Please design the rigid internal gear of a strain wave reducer. It passes up to 184 N m to a robot link. Heights are from the unit's rear face.

It needs 202 teeth. They mesh with a thin gear of 200 teeth, module 0.3, that reaches from 15.4 to 21.7. At height 18.5 that gear's tips measure 63.79 mm across the long axis of its oval and 62.51 mm across the short one.

It sits on a bearing ring with its face at 17.6, a 68 H5 bore down to 13.5, and an O-ring around that bore. That ring has sixteen M4 threads on a 76 mm circle: twelve from 0 degrees for the link's screws, and four midway, from 45 degrees, to hold the gear when the link is off.

The link has an 85 H7 recess, 1 mm deep, and lies flat on the gear. It overhangs a fixed housing whose face is at 20, and must clear it by 0.5 mm or more. Grease inside. Quantity: 3,000 a year.

The teeth must run true to both the bearing ring and the link. So both pilots and the bore are turned in one chucking, from 42CrMo4 tube that is already tempered, and no later quench can distort them. The teeth run the whole height, so a broach can pass through. The pilots are ground.

Tips at 63.0 mm and roots at 63.9 give 0.40 mm of engagement on the long axis and 0.24 mm of clearance on the short one. The flanks lean 26.5 degrees to follow the path of the passing tooth.

The spigot is 67.996 mm and stops at 14, short of its seat's floor. The front is at 22, so the link clears the housing by 1 mm. The four holding screws have low heads, 2.8 mm high, in counterbores 2.9 mm deep. They stay below the link's face, with 1.5 mm of steel under each head.

CAD program (CadQuery, mm):

```python
"""Circular spline."""

from math import cos, degrees, radians, sin, tan
import cadquery as cq

FRONT = 22
EDGE = 0.4
SMALL_EDGE = 0.2
BOLTS = 12
SCREWS, SCREW_START = 4, 45  # the unit's own screws, each midway between two bolts
PILOT_PLAY = 0.004  # ground location fits
INNER_TOP = 17.6
SPIGOT_D = 68
OUTPUT_D, OUTPUT_CIRCLE, OUTPUT_HOLE = 85, 76, 4.3
COUNTERBORE_D, COUNTERBORE_DEPTH = 7.4, 2.9
SPLINE_REAR = 14
FLEX_TEETH = 200
RING_TEETH = FLEX_TEETH + 2
RING_TIP_D, RING_FLANK_D, RING_ROOT_D = 63, 63.2, 63.9
RING_GAP, RING_FLANK = 0.464, 26.5  # the gap where its flanks begin, and their angle: the envelope of the passing flexspline tooth
RING_TIP_RELIEF = 0.015  # clears the fillet that the hob leaves at the flexspline's roots


def polar(radius, angle):
    return radius * cos(radians(angle)), radius * sin(radians(angle))


def half_section(points):
    """A closed outline of (r, z), ready to revolve about z."""
    return cq.Workplane("XZ").polyline(points).close()


def ring_teeth():
    """The outline of the circular spline's inner teeth, with a gap on +x."""
    flank = [(d, degrees((RING_GAP + (RING_FLANK_D - d) * tan(radians(RING_FLANK)) + 2 * relief) / d))
             for d, relief in ((RING_TIP_D, RING_TIP_RELIEF), (RING_FLANK_D, 0), (RING_ROOT_D, 0))]
    gap = [(d, -a) for d, a in flank] + flank[::-1]
    return [polar(d / 2, k * 360 / RING_TEETH + a) for k in range(RING_TEETH) for d, a in gap]


r, spigot = OUTPUT_D / 2, (SPIGOT_D - PILOT_PLAY) / 2
ring = (
    half_section([
        (0, SPLINE_REAR), (spigot - EDGE, SPLINE_REAR), (spigot, SPLINE_REAR + EDGE), (spigot, INNER_TOP), (r - SMALL_EDGE, INNER_TOP),
        (r, INNER_TOP + SMALL_EDGE), (r, FRONT - SMALL_EDGE), (r - SMALL_EDGE, FRONT), (0, FRONT)])
    .revolve(360, (0, 0, 0), (0, 1, 0))
    .faces(">Z").workplane(origin=(0, 0, FRONT))
    .polarArray(OUTPUT_CIRCLE / 2, 0, 360, BOLTS)
    .hole(OUTPUT_HOLE)
    .faces(">Z").workplane(origin=(0, 0, FRONT))
    .polarArray(OUTPUT_CIRCLE / 2, SCREW_START, 360, SCREWS)
    .cboreHole(OUTPUT_HOLE, COUNTERBORE_D, COUNTERBORE_DEPTH)
)
teeth = (
    cq.Workplane("XY", origin=(0, 0, SPLINE_REAR))
    .polyline(ring_teeth()).close()
    .extrude(FRONT - SPLINE_REAR)
)

result = ring.cut(teeth)
```
